A robot's elbow motor stands shaft down over a greased gear. It must lift out for service with its shaft seal and the gear's hub, while the rest of the gear stays in place. This part holds that seal. Depths are measured down from the motor's face.
- Housing bore 50, 13.5 deep, ending on a ledge that narrows to 48.
- The motor's pilot fills the bore's first 3 mm.
- Shaft 14 mm at 5,000 rpm; seal 14 x 24 x 5.
- The gear's hub, 24 across, turns with the shaft and starts at 11.
- Grease must not creep past the outside; O-ring cord 1.5 mm.
- No outside load. One per robot, 1,000 a year.

With the motor above and a ledge below, the holder needs no screws. It is a ring 10.3 mm high that fills the space from 3.2 to 13.5 and keeps 0.2 mm of play under the motor's pilot, so the motor still seats on its own face.

It is turned from 6061-T6, with the outside, the O-ring groove and the seal's seat in one chucking, so the seal runs true to the bore. The outside is 49.94 mm, a sliding fit that comes out by hand.

The groove is 2.1 wide with its root 1.2 from the bore's wall, which squeezes the 1.5 mm cord by a fifth.

The seal rests on a 1.5 mm shoulder with a 20 mm opening. Below it the bore widens to 36 mm, which clears the hub by 6 mm round its side and 1 mm over its end.

The part in OpenSCAD (millimetres):

```openscad
// Seal holder. Lies under the elbow motor and lifts out with it and the gear's hub,
// while the rest of the gear stays. z = 0 is the motor's face and +z points down to
// the gear, so the part is drawn upside down

$fn = 96;
eps = 0.01;

LEAD_IN = 0.5;
SPIGOT_PLAY = 0.03;

ARM_MOTOR_PILOT = 50;
ARM_MOTOR_SPIGOT = 3;
SEAT_H = 17;
GEAR_SPIGOT = 3;
SEAL_D = 24;
SEAL_W = 5;
SEAL_Z = 3.5;
SEAL_LIP = 20;
HUB_ROOM = 36;
CORD_GROOVE = [2.1, 1.2];  // width, depth
SEAT_FLOOR = SEAT_H - GEAR_SPIGOT - 0.5;
HOLDER_TOP = ARM_MOTOR_SPIGOT + 0.2;
HOLDER_GROOVE_Z = 6;

SEAL_FLOOR = SEAL_Z + SEAL_W;
SEAL_SEAT = [
    [HUB_ROOM / 2, SEAT_FLOOR],
    [HUB_ROOM / 2, SEAL_FLOOR + 1.5],
    [SEAL_LIP / 2, SEAL_FLOOR + 1.5],
    [SEAL_LIP / 2, SEAL_FLOOR],
    [SEAL_D / 2, SEAL_FLOOR]
];
HOLDER_R = ARM_MOTOR_PILOT / 2 - SPIGOT_PLAY;
HOLDER_ROOT = ARM_MOTOR_PILOT / 2 - CORD_GROOVE[1];
HOLDER_CHAMFER = 0.3;

// Half section (radius, z) with its chamfers
module holder_section() {
    polygon(concat(
        [
            [HOLDER_R - LEAD_IN, HOLDER_TOP],
            [HOLDER_R, HOLDER_TOP + LEAD_IN],
            [HOLDER_R, SEAT_FLOOR - HOLDER_CHAMFER],
            [HOLDER_R - HOLDER_CHAMFER, SEAT_FLOOR]
        ],
        SEAL_SEAT,
        [
            [SEAL_D / 2, HOLDER_TOP + LEAD_IN],
            [SEAL_D / 2 + LEAD_IN, HOLDER_TOP]
        ]
    ));
}

module holder() {
    rotate_extrude()
        difference() {
            holder_section();
            // Cord groove
            translate([HOLDER_ROOT, HOLDER_GROOVE_Z])
                square([HOLDER_R - HOLDER_ROOT + eps, CORD_GROOVE[0]]);
        }
}

holder();
```
